A splash hood covers each brush, and this arm holds its right end, as seen from ahead, facing the robot; two a robot. Datum: the head's pivot, x ahead, z up. The outer face of the arm lies against the hood's end cap.

The cap has 4.5 mm holes at (196, 57), (228, 55) and (257, 48), screwed from outside. Under the hood's top sheet, z 67 is free. The hood's rear lip, from (175, 69) down to (156, 54), stops 36.7 mm short of the cap, which leaves the arm its way in. The brush below turns about (197, −61) and is 158 mm across.

The arm starts from a beam, a channel 60 mm high and 30 deep, tilted 20° nose down. The middle of its back face is at (70, −15). That face has M4 threads 14 mm below and 16 mm above its middle, 12 and 28 mm inboard of the cap. The beam's top is free; its end and front are taken.

Allow 50 N down on the arm from a hand on the hood. Outdoors, in spray.

I can use the beam's back and top, and the hood lies ahead of it, so the arm has to climb over. I cut it from 2.3 mm steel with its web upright, then bend, zinc plate and powder coat it.

A foot, 35 mm wide, turns inward behind the beam and takes the four screws. It runs down past the web, which stops at the beam's top. There the web ends in a toe that stands on the beam. A hand on the hood then presses the toe down, which relieves the screws.

Ahead, the web narrows to a bar that follows the cap's three holes and keeps its lower edge at z 39 or more; the bristles reach 18. The worst place is just ahead of the toe, where the web is 18 mm deep: 50 N at the middle hole, 120 mm away, gives about 50 MPa, without counting the flange above. Clinched M4 nuts take the hood's screws, since no hand fits inside. An inward flange with a slot stiffens the rising part.

The part in CadQuery (millimetres):

```python
"""Right hood arm."""

import math
import cadquery as cq

THIN = 1.52
SHEET = 2.28
SHEET_R = 2.5
SHEET_BEND = SHEET + SHEET_R
CLEAR = {3: 3.4, 4: 4.5, 5: 5.5, 6: 6.6}
CLINCH_HOLE = {3: 4.2, 4: 5.4, 5: 6.4}
TILT = 20
BEAM_U = 71
BEAM_V = 10
BEAM_H = 60
HOOD = [(156, 54), (175, 69), (240, 69), (306, 40), (306, 0)]  # lip, top, slope, skirt
HOOD_Y = 494.7
HOOD_SCREWS = [(196, 57), (228, 55), (257, 48)]
HOOD_ARM_W, HOOD_ARM_V, HOOD_ARM_FOOT, HOOD_ARM_TOE = 35, 75, -12, 100  # the toe, which bears on the beam
HOOD_ARM_SCREWS = [(y, v) for y in (467, 483) for v in (-4, 26)]
Z = cq.Vector(0, 0, 1)


def level(u, v, tilt=TILT):
    """A point of the tilted head, as x and z from its pivot."""
    c, s = math.cos(math.radians(tilt)), math.sin(math.radians(tilt))
    return u * c + v * s, v * c - u * s


def plate(*corners, t=SHEET):
    """A flat plate through corners (x, y), or (x, y, radius) where they are rounded."""
    flat = cq.Workplane("XY").polyline([c[:2] for c in corners]).close().extrude(t)
    for x, y, radius in (c for c in corners if len(c) == 3):
        flat = flat.edges(cq.selectors.NearestToPointSelector((x, y, t / 2))).fillet(radius)
    return flat


def flange(a, b, height, t=SHEET, r=SHEET_R, ears=(0, 0)):
    """A flange bent up from the edge a-b of a flat that lies on z = 0, to the left of that edge; its ears run on past the bend."""
    along, length = (cq.Vector(*b) - cq.Vector(*a)).normalized(), math.dist(a, b)
    section = cq.Plane(origin=(*a, 0), xDir=along.cross(Z), normal=along * -1)
    s = math.sin(math.radians(45))
    bend = (
        cq.Workplane(section)
        .moveTo(0, 0)
        .threePointArc(((t + r) * s, (t + r) * (1 - s)), (t + r, t + r))
        .lineTo(r, t + r)
        .threePointArc((r * s, t + r - r * s), (0, t))
        .close()
        .extrude(-length)
    )
    wall = (
        cq.Workplane(section)
        .workplane(offset=ears[0])
        .moveTo(r, t + r)
        .rect(t, height - t - r, centered=False)
        .extrude(-length - sum(ears))
    )
    return bend.union(wall)


def make_right_hood_arm():
    """Drawn lying on its outer face, z = 0: from the pivot, x runs ahead and y up (the brief's z); z runs inward from the cap.
    Its flanges turn inward: a foot behind the beam, and a slotted top. Its toe stands on the beam."""
    knee = cq.Vector(*level(BEAM_U - SHEET, HOOD_ARM_V))
    tip = cq.Vector(*HOOD[1]) - cq.Vector(1, THIN + 1)
    way = (tip - knee).normalized()
    top = [(p + way.cross(Z) * SHEET_BEND).toTuple()[:2] for p in (knee + way * 3.5, tip - way * 3)]
    low, high = BEAM_V + BEAM_H / 2, HOOD_ARM_V - 3.5
    foot = [level(BEAM_U + SHEET_R, v) for v in (low, high)]
    toe = [(*level(90, 62), 6), (*level(90, low + 12), 8), level(HOOD_ARM_TOE, low + 3), level(HOOD_ARM_TOE, low)]

    arm = (
        plate(*foot, *top, (183, 65, 4), (239, 65, 8), (269, 52, 3), (264, 39, 3), (232, 47, 20), (181, 47, 20), *toe)
        .union(flange(foot[1], foot[0], HOOD_ARM_W, ears=(0, low - HOOD_ARM_FOOT)))
        .union(flange(top[1], top[0], HOOD_ARM_W))
    )

    hood_holes = cq.Workplane("XY").pushPoints(HOOD_SCREWS).circle(CLINCH_HOLE[4] / 2).extrude(SHEET)
    beam_face = cq.Plane(origin=(*level(BEAM_U, 0), 0), xDir=(*level(0, 1), 0), normal=(*level(1, 0), 0))
    foot_holes = (
        cq.Workplane(beam_face)
        .pushPoints([(v, HOOD_Y - y) for y, v in HOOD_ARM_SCREWS])
        .circle(CLEAR[4] / 2)
        .extrude(-SHEET)
    )
    middle = (knee + tip) * 0.5 + Z * ((HOOD_ARM_W + SHEET_BEND) / 2)
    slot = cq.Workplane(cq.Plane(origin=middle, xDir=way, normal=Z.cross(way))).rect(66, 7).extrude(-SHEET)
    return arm.cut(hood_holes).cut(foot_holes).cut(slot)


result = make_right_hood_arm()
```
